Landing leg for a 1.14 kg quadcopter, four per aircraft, 6,000 a year. Technicians replace them often, so it must be cheap.

Use radius from the aircraft's centre and height above the floor. The leg lies in the vertical plane of an arm. The arm's underside is at 54 mm and the arm is 3 mm thick, with a slot 3.3 mm wide for a tab between radius 50 and 55.7. A deck occupies height 35 to 37 and is slotted outward from radius 56; an M3 screw comes up through it at radius 51.5, 10 mm long from the deck's underside.

A light hoop drops in from above. Its inner face is at radius 63.5, it is 2.8 mm thick with its lights, and its notch rests on the leg at height 40. A cable tie and two leads cross under the arm at radius 57.5, down to height 46.5.

The foot should stand near radius 84. In a bad landing one foot takes 67 N upward.

A flat leg can be routed from sheet with no tooling, and 3 mm phenolic laminate is cheap enough to treat as a spare.

A tab in the arm's slot and one screw at the deck hold it. The screw runs up a slot in the leg to a locknut in a cross-shaped pocket, so no thread is cut in the laminate. The pocket's corner reliefs leave the shoulders under the nut whole.

Outside the hoop, a finger 6 mm wide rises to the arm's underside. The foot's push therefore goes into the arm at about radius 72.5, and only an 11.5 mm lever is left over. The heel answers it by pressing on the deck with 67 x 11.5 / 25.5 = 30 N.

The gap for the hoop and its lights is 4.2 mm wide. An open notch, 3.6 mm wide, clears the cable tie and the leads. The foot is 8 mm wide with rounded corners. Sideways the leg is only 3 mm thick, and a skidding landing is what will break it.

CAD program (CadQuery, mm):

```python
"""Leg. Drawn in the plane of its arm: x is the radius from the aircraft's centre, y the height above the floor."""

import cadquery as cq

ARM_T = 3
PLATE_T = 2
CLEAR_T = 2
ARM_Z = 54
LOWER_POST = 15
M3_HOLE = 3.2
ARM_TOP = ARM_Z + ARM_T
STIFFENER_Z = ARM_Z - PLATE_T
LOWER_TOP = STIFFENER_Z - LOWER_POST
LOWER_Z = LOWER_TOP - CLEAR_T
LEG_T = 3
RELIEF_R = 0.8
TAB_FROM, TAB_TO = 50, 55.7
LEG_HEEL, LEG_SCREW_U, LEG_KNEE, LEG_BACK, FOOT_U, FOOT_W = 45.5, 51.5, 57.2, 73.5, 84, 8
LEG_NUT_Z, LEG_WAY_Z = 40, 48
HOOP_R = 63.5
HOOP_NOTCH = 5
HOOP_PLAY = 0.2
HOOP_Z = LOWER_Z
TIE_U = 57.5


def filleted(corners, thickness):
    """A polygon through (x, y, corner radius)."""
    shape = cq.Workplane("XY").polyline([c[:2] for c in corners]).close().extrude(thickness)
    for x, y, r in corners:
        if r:
            shape = shape.edges(cq.selectors.NearestToPointSelector((x, y, thickness / 2))).fillet(r)
    return shape


seat, face, finger = HOOP_Z + HOOP_NOTCH, HOOP_R - HOOP_PLAY, HOOP_R + 4
way_end, way_floor, tab_top = 2 * TIE_U - TAB_TO, LEG_WAY_Z - 1.8, ARM_TOP - 0.3  # an open notch takes the cable tie and the light's leads
nut_w, nut_h, bite = 5.7, 4.3, 0.5
outline = [(LEG_HEEL, LOWER_TOP, 1.5), (LEG_KNEE, LOWER_TOP, RELIEF_R), (LEG_KNEE, LOWER_Z - 2, 3), (LEG_BACK - 1, 19, 30),
           (FOOT_U - FOOT_W / 2, 0, 3), (FOOT_U + FOOT_W / 2, 0, 3), (FOOT_U - 1, 23, 40), (LEG_BACK, 41, 20), (LEG_BACK, ARM_Z, 1),
           (finger, ARM_Z, 1), (finger, seat, RELIEF_R), (face, seat, 0), (face, ARM_Z, 0.8), (way_end, ARM_Z, 0.5),
           (way_end, way_floor, RELIEF_R), (TAB_TO, way_floor, RELIEF_R), (TAB_TO, tab_top, 0.8), (TAB_FROM, tab_top, 0.8),
           (TAB_FROM, ARM_Z - 4, 2), (LEG_HEEL, ARM_Z - 7, 2)]

# the screw's slot
screw_slot = (
    cq.Workplane("XY", origin=(LEG_SCREW_U, LOWER_TOP, 0))
    .rect(M3_HOLE, 19)
    .extrude(LEG_T)
    .edges("|Z")
    .fillet(1)
)

# the nut's slot; the cutter's reliefs leave the nut's shoulders whole
nut_slot = (
    cq.Workplane("XY", origin=(LEG_SCREW_U, LEG_NUT_Z, 0))
    .moveTo(0, nut_h / 2)
    .rect(nut_w, nut_h)
    .extrude(LEG_T)
    .pushPoints([at for i in (-1, 1) for at in ((i * nut_w / 2, RELIEF_R), (i * (nut_w / 2 - RELIEF_R), nut_h))])
    .circle(RELIEF_R)
    .extrude(LEG_T)
)

seat_relief = cq.Workplane("XY").moveTo(face + bite, seat + bite).circle(RELIEF_R).extrude(LEG_T)

leg = filleted(outline, LEG_T).cut(screw_slot).cut(nut_slot).cut(seat_relief)

result = leg
```
